- Holds a small servo motor in the corner of a robot's elbow and lets its belt be tightened.
- Datum: the forearm's roll axis. The motor's axis lies 38.7 mm from it, at 45° up and outward.
- Motor: 40 mm square, its flange's corners rounded to 3 mm, pilot 30 mm, four holes for M3 on a 46 mm circle. Its screws come from the motor's side.
- Casting: two pads with M4 threads at (−8, 42) and (42, −8) mm from the datum, reached from the motor's side.
- Adjustment: 1 mm each way along the line of centres. Peak belt pull: 67 N.
- A cable bundle 12.5 mm across runs along the roll axis and must stay clear.
- The elbow's walls stand 51.5 mm outward and 49.5 mm up from the axis. The 45° bevel that joins them passes 67.9 mm from it.
- 100 a year.

The motor fills the corner, so there is no room for a screw on each of its sides. Two M4 screws hold the plate, one beyond each inner side of the motor. For 67 N of belt pull that is enough.

The plate is milled from 5 mm 6061-T6. The motor's pilot sits in a 30 mm bore, and its M3 screws thread into the plate with the full 5 mm. The bore's 0.3 mm lead-in chamfer lies on the motor's side, where the pilot enters. On the belt's side it would leave the pilot to start against a sharp edge.

Both slots run at 45°, along the line of centres, and are 2 mm longer than they are wide. The motor therefore moves straight away from the other pulley.

On the outer two sides the plate ends flush with the motor, 20 mm from its axis, to stay off the walls. The corner toward the roll axis is cut away at 45°. That edge passes 11 mm from the axis. With the motor slid fully inward it still leaves almost 4 mm to the cable bundle. All corners are rounded to 4.5 mm. The outermost one needs it: with the motor slid fully outward it clears the walls' bevel by 1.8 mm, where a square corner would touch. The motor's own flange, rounded to 3 mm, then clears the bevel by 1.1 mm.

The model, in FreeCAD:

```python
"""J4 motor plate. J4 is the forearm's roll axis.

The origin lies on the motor's axis, in the face that the motor bears on; x points outward, y up and z toward the belt.
The roll axis passes through x = y = -27.4; J4_MOTOR and J4_SLOTS are measured from it.
"""

import math
import FreeCAD as App
import Part
from FreeCAD import Vector

CLEAR = {3: 3.4, 4: 4.5, 5: 5.5, 6: 6.6, 10: 11}


def polar(r, degrees, about=(0, 0)):
    return about[0] + r * math.cos(math.radians(degrees)), about[1] + r * math.sin(math.radians(degrees))


def ring(pcd, count, start=0, about=(0, 0)):
    return tuple(polar(pcd / 2, start + 360 * k / count, about) for k in range(count))


# An AC servo motor with brake and encoder. Its face lies on z = 0 and the shaft looks up.
pcd, motor_screw, pilot = 46, 3, 30
bolts = ring(pcd, 4, 45)

# A round-tooth belt stage: the reducer's pulley, the motor's pulley and the belt's own teeth.
pitch, driven, driver, teeth = 3, 40, 30, 61


def radius(teeth):
    return teeth * pitch / (2 * math.pi)


def belt_centres():
    b = pitch * (teeth - (driven + driver) / 2)
    return (b + math.sqrt(b * b - 8 * (radius(driven) - radius(driver)) ** 2)) / 4


SMALL_PLATE_T = 5
J4_MOTOR, J4_SLOTS = polar(belt_centres(), 45), ((-8, 42), (42, -8))

# The motor lies under z = 0; the slots let it slide by travel, along way, to tighten its belt.
thick = SMALL_PLATE_T
corners = ((-43, 4), (4, -43), (20, -43), (20, 20), (-43, 20))
slots = tuple((y - J4_MOTOR[0], z - J4_MOTOR[1]) for y, z in J4_SLOTS)
screw, travel, way = 4, 2, 45


def outline():
    points = [Vector(x, y, 0) for x, y in corners]
    return Part.Face(Part.makePolygon(points + points[:1]))


def slot(spot):
    h, r = travel / 2, CLEAR[screw] / 2
    wire = Part.Wire([
        Part.LineSegment(Vector(-h, -r, 0), Vector(h, -r, 0)).toShape(),
        Part.Arc(Vector(h, -r, 0), Vector(h + r, 0, 0), Vector(h, r, 0)).toShape(),
        Part.LineSegment(Vector(h, r, 0), Vector(-h, r, 0)).toShape(),
        Part.Arc(Vector(-h, r, 0), Vector(-h - r, 0, 0), Vector(-h, -r, 0)).toShape(),
    ])
    tool = Part.Face(wire).extrude(Vector(0, 0, thick))
    tool.Placement = App.Placement(Vector(*spot, 0), App.Rotation(Vector(0, 0, 1), way))
    return tool


piece = outline().extrude(Vector(0, 0, thick))
piece = piece.makeFillet(4.5, [e for e in piece.Edges if e.BoundBox.ZLength > thick / 2])

for spot in slots:
    piece = piece.cut(slot(spot))

# The bore's lead-in lies on the motor's side, where the pilot enters.
lead = 0.3
piece = piece.cut(Part.makeCylinder(pilot / 2, thick))
piece = piece.cut(Part.makeCone(pilot / 2 + lead, pilot / 2, lead))

for x, y in bolts:
    piece = piece.cut(Part.makeCylinder(motor_screw / 2, thick, Vector(x, y, 0)))

result = piece.Solids[0]
Part.show(result)
```
